Cable armour is spread over the outside of this part and wedged there by a ring, while the inner sheath, up to 18.4 mm, passes through it. The datum is the gland body's rear face, flat from 27.8 to 31 mm in diameter, with a 27 mm bore 3 mm deep; further in sits a silicone pot that must come out with this part, its cuff 22.2 mm in bore from 3 to 5 mm ahead of the datum, 24 mm from 5 to 6, and narrowing to 22 mm at 8. The ring arrives from the rear, its front end moving from 8.5 to 3 mm behind the datum, with a bore tapering 10° a side from 29.3 to 26.5 mm over 8 mm, or, when reversed, from 27.6 to 26.5 over 3 mm. It must hold wire of 1.25 to 1.6 mm or braid up to 0.7, pass 4 kA for one second and take 3.55 kN rearward from a blast; 20,000 a year.

Brass carries the fault current and turns well from tube. The cone, collar and bore are cut first, then the piece is parted off and held by its collar for the nose.

The cone matches the ring's 10° and starts at 27.6 mm. Wire of 1.25 mm then stops the ring 2.3 mm short of the collar, and 1.6 mm wire 4.3 mm short, with nearly 6 mm of cone still gripping. Four grooves, 0.3 mm deep, bite the armour.

The collar is 31 mm in diameter and 3 long. It seats on about 148 mm² of the body, which is the main earth contact. A 26.9 mm pilot centres the part and closes the chamber behind the cuff.

Ahead of it, a 24 mm barb stands 0.8 mm proud of a 22.4 mm neck and holds the cuff. With the 19 mm bore, the neck keeps 110 mm², or 32 MPa under the blast. The bore opens to 21 mm at the nose, so the cured plug bears on a brass funnel.

The part in build123d (millimetres):

```python
"""Armour spigot."""

from math import radians, tan
from build123d import *

EDGE = 0.3
CHAMBER_D = 27
PILOT_D, PILOT_L = CHAMBER_D - 0.1, 2.5  # also backs the pot's cuff against an explosion
NECK_D, NECK_L = 22.4, 2.5  # the groove for the pot's bead
BARB_D, BARB_L, NOSE_D, NOSE_LEAD = 24, 1, 22, 2
BARB_AT = PILOT_L + NECK_L
NOSE_L = BARB_AT + BARB_L + NOSE_LEAD
COLLAR_D, COLLAR_L = 31, 3
CONE_D, CONE_L, CONE_ANGLE, CONE_LEAD = 27.6, 11, 10, 1
SPIGOT_BORE, SPIGOT_MOUTH = 19, 21  # passes an 18.4 inner sheath
GRIPS, GRIP_FROM, GRIP_STEP, GRIP_W, GRIP_DEEP = 4, 2.5, 2, 0.8, 0.3
TAPER = 2 * tan(radians(CONE_ANGLE))


def half_section(*outline):
    """Adds the outline, right of the axis, to the open sketch."""
    return Polygon(*[(d / 2, z) for d, z in outline], align=None)


def corners(sketch, *places):
    """The sketch's vertices at these (diameter, z)."""
    return [sketch.vertices().sort_by_distance((d / 2, z))[0] for d, z in places]


def cone_d(z):
    return CONE_D - TAPER * (z - COLLAR_L)


GRIP_PLACES = [COLLAR_L + GRIP_FROM + k * GRIP_STEP for k in range(GRIPS)]

tip = COLLAR_L + CONE_L
with BuildPart() as spigot:
    with BuildSketch(Plane.XZ) as section:  # barbed nose, neck, pilot, collar and cone
        half_section(
            (SPIGOT_MOUTH, -NOSE_L), (NOSE_D, -NOSE_L), (BARB_D, NOSE_LEAD - NOSE_L), (BARB_D, -BARB_AT),
            (NECK_D, -BARB_AT), (NECK_D, -PILOT_L), (PILOT_D, -PILOT_L), (PILOT_D, 0), (COLLAR_D, 0),
            (COLLAR_D, COLLAR_L), (CONE_D, COLLAR_L), (cone_d(tip - CONE_LEAD), tip - CONE_LEAD),
            (cone_d(tip) - 2 * CONE_LEAD, tip), (SPIGOT_BORE, tip), (SPIGOT_BORE, NOSE_LEAD - NOSE_L))
        chamfer(corners(section, (PILOT_D, -PILOT_L), (COLLAR_D, COLLAR_L), (SPIGOT_BORE, tip)), EDGE)
        with Locations([(cone_d(z) / 2, z) for z in GRIP_PLACES]):  # grooves that bite the armour
            Rectangle(2 * GRIP_DEEP, GRIP_W, mode=Mode.SUBTRACT)
    revolve()

result = spigot.part
```
